The outer half of a robot arm's cover, with a light strip down its face. Datum: shoulder axis where it crosses the joint between the skins; x outward, z up, arm hanging.

- Inner skin: meets it at x = 0; outline 88 mm broad, from z = -236 to 46
- Spine plate: outer face at x = 3.4; 2.2 mm thread-forming screws come through it from inside at y = ±28, z = -10 and y = ±16, z = -150, and end at x = 7.9; one more passes below it at z = -205, and ends at x = 4.9
- Light strip: frame and lens 2 mm thick, 40 mm wide at the top, narrowing downward from z = 26 to -186; flush outside, stuck on film, removable
- Behind the strip: LEDs, and three M3 screws on a 21 mm circle round the axis, reached from outside
- Room: 57 mm outward
- Hands pull with up to 150 N; the spine carries this
- Both arms use the same part; 2,000 a year

The spine carries the load, so this skin can be light: ABS, 2 mm thick (1.3 mm at the rim where the top rounds off), moulded and painted. It is symmetrical fore and aft, so one mould serves both arms. It bulges at most 14 mm.

The hollow runs on into the tip to z = -233, with about 2 mm of wall round it and 3 mm below it. If it stopped at z = -220, the last 16 mm would be solid and up to 6 mm thick, three times the wall, and would sink under the paint.

The light strip lies in a recess 2.1 mm below the surface, which leaves 0.1 mm for film, with 0.4 mm of play round the edge. A 1.5 mm trough behind the recess replaces the wall that it cuts away.

Inside the recess a 6 mm ledge holds the strip, and the rest is an open window, except at the narrow tip. At the top it is 28 mm wide, enough for the three M3 heads as well as the light. The arm can therefore be screwed on with its skins already closed.

Four blind bosses land on the spine and clamp it. A fifth, at the tip, ends at the joint, where the inner skin is screwed to it. No screw shows outside.

The model, in CadQuery:

```python
"""Arm outer skin."""

import math
import cadquery as cq

THIN = 2
DRAFT = 1.5
LEAN = math.tan(math.radians(DRAFT))
GLUE = 0.1
ARM_POWER = 2.4
ARM = [(-236, 4, 2, 2), (-232, 9, 4, 3), (-220, 15, 6, 4), (-190, 24, 9, 5), (-140, 34, 12, 5), (-80, 42, 14, 5), (-30, 44, 13, 6), (0, 43, 12, 6), (22, 36, 10, 6), (36, 25, 8, 5), (43, 14, 5, 4), (46, 5, 2, 2)]
TIP_ROOM = [(-233, 5, 1.4), (-230, 8, 2.5)]  # sections of the hollow in the tip, as (z from the pivot, half breadth, depth), so that the tip is no thick lump
STRIP_TOP = 26
STRIP_TIP = -186
STRIP_W = 40
STRIP_PLAY, STRIP_LEDGE, STRIP_LEDGE_T, STRIP_OPEN = 0.4, 6, 1.5, 0.92  # frame and lens lie on a ledge of the skin, whose window is open over this share of their length
HEAVY = 3.42
PILOT = {2.2: 1.8, 2.9: 2.3}  # for thread-forming screws
SIDES = (1, -1)  # the two signs of y, for the pairs of screws
SKIN_PILOT = 5.5
SKIN_SCREWS, TIP_SCREW = [(side * y, z) for y, z in ((28, -10), (16, -150)) for side in SIDES], (0, -205)


def curve(table):
    """A smooth function through the rows of a table, of its first column. It is level before the first row and never overshoots."""
    xs = [row[0] for row in table]
    rates = [[(v - u) / (b[0] - a[0]) for u, v in zip(a[1:], b[1:])] for a, b in zip(table, table[1:])]
    slopes = [rates[0], *([2 * p * q / (p + q) if p * q > 0 else 0 for p, q in zip(a, b)] for a, b in zip(rates, rates[1:])), rates[-1]]

    def at(x):
        k = min(max(sum(start <= x for start in xs) - 1, 0), len(xs) - 2)
        h = xs[k + 1] - xs[k]
        t = max(x - xs[k], 0) / h
        return [(1 + 2 * t) * (1 - t) ** 2 * a + t * (1 - t) ** 2 * h * p + t * t * (3 - 2 * t) * b + t * t * (t - 1) * h * q for a, b, p, q in zip(table[k][1:], table[k + 1][1:], slopes[k], slopes[k + 1])]

    return at


def between(rows, step):
    """Rows at even steps, on smooth curves through the given ones."""
    run = [0]
    for a, b in zip(rows, rows[1:]):
        run.append(run[-1] + math.hypot(b[0] - a[0], max(abs(v - u) for u, v in zip(a[1:], b[1:]))))
    at, count = curve([(s, *row) for s, row in zip(run, rows)]), round(run[-1] / step)
    return [at(run[-1] * k / count) for k in range(count + 1)]


def oval(turn, power):
    """A point of the unit oval, across and along: power 2 is a circle, more is fuller."""
    s, c = math.sin(turn), math.cos(turn)
    r = (abs(s) ** power + abs(c) ** power) ** (-1 / power)
    return s * r, c * r


def half_oval(half, deep, power, count=30):
    """Points (across, deep) of half an oval that leans in from its parting, and runs one step past it."""
    return [((half - LEAN * deep * c) * s, deep * c) for s, c in (oval(math.pi * (k / count - 0.5), power) for k in range(-1, count + 2))]


def spline(points):
    return cq.Edge.makeSpline(points, parameters=list(range(len(points))))


def hull(grid):
    """The solid lofted through rows of points; each row is shut by a straight line."""
    return cq.Solid.makeLoft([cq.Wire.assembleEdges([spline(row), cq.Edge.makeLine(row[-1], row[0])]) for row in grid])


def arm_body(depth=0):
    """The outer half of an arm, about its pivot, with x = 0 on the parting."""
    rows = [(z, half - depth, outer - depth) for z, half, outer, _ in ARM[2 * bool(depth) : len(ARM) - bool(depth)]]
    rows[-1] = (rows[-1][0] - depth / 2, *rows[-1][1:])
    if depth == THIN:  # the outer skin's hollow runs on into the tip
        rows = TIP_ROOM + rows
    return cq.Workplane(obj=hull([[cq.Vector(x, y, z) for y, x in half_oval(half, high, ARM_POWER, 12)] for z, half, high in between(rows, 7)]))


def screw_boss(at, d, length, deep):
    """A boss with a blind pilot hole for a thread-forming screw."""
    return (
        cq.Workplane("XY", origin=at)
        .polyline([(0, PILOT[d] / 2), (0, d + 0.1), (length, d + 0.1 + LEAN / 2 * length), (length, 0), (deep, 0), (deep, PILOT[d] / 2)])
        .close()
        .revolve(360, (0, 0, 0), (1, 0, 0))
    )


def strip_prism(inward, reach=1):
    """A prism of the light strip's outline, seen from the side; a reach under 1 ends it before the tip."""
    half, tip = STRIP_W / 2 - inward, 5.5 - inward
    shoulder, foot = STRIP_TOP - STRIP_W / 2, STRIP_TIP + 5.5
    flank = cq.Edge.makeTangentArc(cq.Vector(half, shoulder), cq.Vector(0, -1), cq.Vector(tip, foot))
    end = flank.positionAt(reach)
    return (
        cq.Workplane("YZ", origin=(0.5, 0, 0))
        .moveTo(-half, shoulder)
        .threePointArc((0, shoulder + half), (half, shoulder))
        .tangentArcPoint((end.x, end.y), relative=False)
        .tangentArcPoint((-end.x, end.y), relative=False)
        .tangentArcPoint((-half, shoulder), relative=False)
        .close()
        .extrude(20)
    )


def strip_recess(wall=0):
    """The sunk seat of frame and lens, with room for their adhesive film; or, with a wall, the trough round it."""
    return strip_prism(-STRIP_PLAY - wall).cut(arm_body(THIN + GLUE + wall))


def arm_room():
    """The room inside the skin, less the trough of the strip and the screw bosses."""
    room = arm_body(THIN).cut(strip_recess(STRIP_LEDGE_T))
    for y, z in SKIN_SCREWS:
        room = room.cut(screw_boss((HEAVY, y, z), 2.2, 10, SKIN_PILOT))
    return room.cut(screw_boss((-1, *TIP_SCREW), 2.2, 10, SKIN_PILOT + 1))


arm_past = cq.Workplane("XY").box(50, 200, 400, centered=False).translate((-50, -100, -300))

# The window in the strip's seat passes the light.
result = (
    arm_body()
    .cut(arm_room())
    .cut(strip_recess())
    .cut(strip_prism(STRIP_LEDGE, reach=STRIP_OPEN))
    .cut(arm_past)
)
```
